This is the front and roof of a control housing that rides on a trolley plate, between side walls at x -284 and 100 mm; x is from the rail's middle, y to the rear, z up from the plate, whose edges are at y -178 and 178.5. A standing operator uses a controller (face 366 x 222, case 326 x 184, M4 screws at ±175, ±101) and below it a second one (face 242 x 184, case 196 x 146, screws at ±112, ±83); two 22 mm buttons must be in reach from behind. The contents reach z 290, the back cover z 273. Rollers hang to z -49 within x ±95 and need a screen from sparks, while the rail, 112 wide with its top at z -17, passes through. 300 a year.

One blank of 1.5 mm DC01 with three bends makes front, panel slope, roof and rear slope, so spatter finds no seam between them. It is welded to the side walls and powder coated.

The front stands at y -180 and rises to z 200, room for the lower controller. The slope then climbs 150 mm over 180, about 40 degrees, and is 234 mm long for the 222 mm face. The roof at z 350 clears the contents. The rear slope falls to z 275, just above the back cover, and carries the two 22.3 mm button holes.

Each cut-out is 3 mm larger than its case. The screws get 5.4 mm holes for clinch nuts, since 1.5 mm is too thin for an M4 thread.

Below the plate the front goes on to z -50 to screen the rollers, with a tapered notch 6 mm above the rail. Left of x -126 nothing hangs down, and it stops at z 0.

The part in OpenSCAD (millimetres):

```openscad
// Console shell.

$fn = 96;

EPS = 0.1;
CLINCH_HOLE = 5.4;
SHEET = 1.5;
SHEET_R = 1.5;
HOUSING_Y = 180;
INNER_X = 100;
SKIRT_X = 126;
SKIRT_Z = -50;
RAIL_NOTCH = [[-68, SKIRT_Z], [-58, -11], [58, -11], [68, SKIRT_Z]];
CONSOLE_X = -284;
CONSOLE_MID = (CONSOLE_X + INNER_X) / 2;
CONSOLE = [[-HOUSING_Y, SKIRT_Z], [-HOUSING_Y, 200], [0, 350], [90, 350], [HOUSING_Y, 275]];
CNC_CASE = [326, 184, 45];
CNC_SCREW = [175, 101];
THC_CASE = [196, 146, 50];
THC_SCREW = [112, 83];
THC_Z = 100;
// the second stop button, and the reset button
STOP_X = 50;
RESET_X = -40;
STOP_HOLE = 22.3;

BEND_STEPS = 16;

// The unit normal to the right of the leg from a to b.
function right_of(a, b) = [b[1] - a[1], a[0] - b[0]] / norm(b - a);

// The bend at corner i, as an arc of radius r about a centre that lies depth to the right of both legs.
function bend(points, i, depth, r) =
    let (
        m = right_of(points[i - 1], points[i]),
        n = right_of(points[i], points[i + 1]),
        centre = points[i] + (m + n) * depth / (1 + m * n),
        start = atan2(-m[1], -m[0]),
        turn = atan2(cross(m, n), m * n)
    )
    [for (k = [0:BEND_STEPS])
        let (angle = start + turn * k / BEND_STEPS)
        centre + r * [cos(angle), sin(angle)]];

// The section of a sheet that lies to the right of the line, bent to the right with inside radius r.
module folded(points, t = SHEET, r = SHEET_R) {
    last = len(points) - 1;
    polygon([
        points[0],
        for (i = [1:last - 1]) each bend(points, i, r + t, r + t),
        points[last],
        points[last] + t * right_of(points[last - 1], points[last]),
        for (i = [last - 1:-1:1])
            let (arc = bend(points, i, r + t, r))
            for (k = [BEND_STEPS:-1:0]) arc[k],
        points[0] + t * right_of(points[0], points[1])
    ]);
}

// The outer face of the console between two corners of its side view: x across, y along the face from a to b, z outward.
module on_face(a, b, x) {
    translate([x, (a[0] + b[0]) / 2, (a[1] + b[1]) / 2])
        rotate([atan2(b[1] - a[1], b[0] - a[0]), 0, 0])
            children();
}

module on_front(x = 0, z = 0) {
    translate([x, -HOUSING_Y, z])
        rotate([90, 0, 0])
            children();
}

// Cuts a flat outline through the sheet below the face.
module through_sheet() {
    translate([0, 0, -SHEET - EPS])
        linear_extrude(SHEET + 2 * EPS)
            children();
}

module case_opening(case, screw, r = 2) {
    offset(r = r)
        square([case[0] + 3 - 2 * r, case[1] + 3 - 2 * r], center = true);
    for (s = [-1, 1], t = [-1, 1])
        translate([s * screw[0], t * screw[1]])
            circle(d = CLINCH_HOLE);
}

module rail_and_skirt_notches() {
    polygon([
        [RAIL_NOTCH[0][0], SKIRT_Z - EPS],
        each RAIL_NOTCH,
        [RAIL_NOTCH[3][0], SKIRT_Z - EPS]
    ]);
    translate([CONSOLE_X - EPS, SKIRT_Z - EPS])
        square([-SKIRT_X - CONSOLE_X + EPS, -SKIRT_Z + EPS]);
}

difference() {
    translate([CONSOLE_X, 0, 0])
        rotate([90, 0, 90])
            linear_extrude(INNER_X - CONSOLE_X)
                folded(CONSOLE);

    on_front()
        through_sheet()
            rail_and_skirt_notches();

    on_face(CONSOLE[1], CONSOLE[2], CONSOLE_MID)
        through_sheet()
            case_opening(CNC_CASE, CNC_SCREW);

    on_front(CONSOLE_MID, THC_Z)
        through_sheet()
            case_opening(THC_CASE, THC_SCREW);

    for (x = [STOP_X, RESET_X])
        on_face(CONSOLE[3], CONSOLE[4], x)
            through_sheet()
                circle(d = STOP_HOLE);
}
```
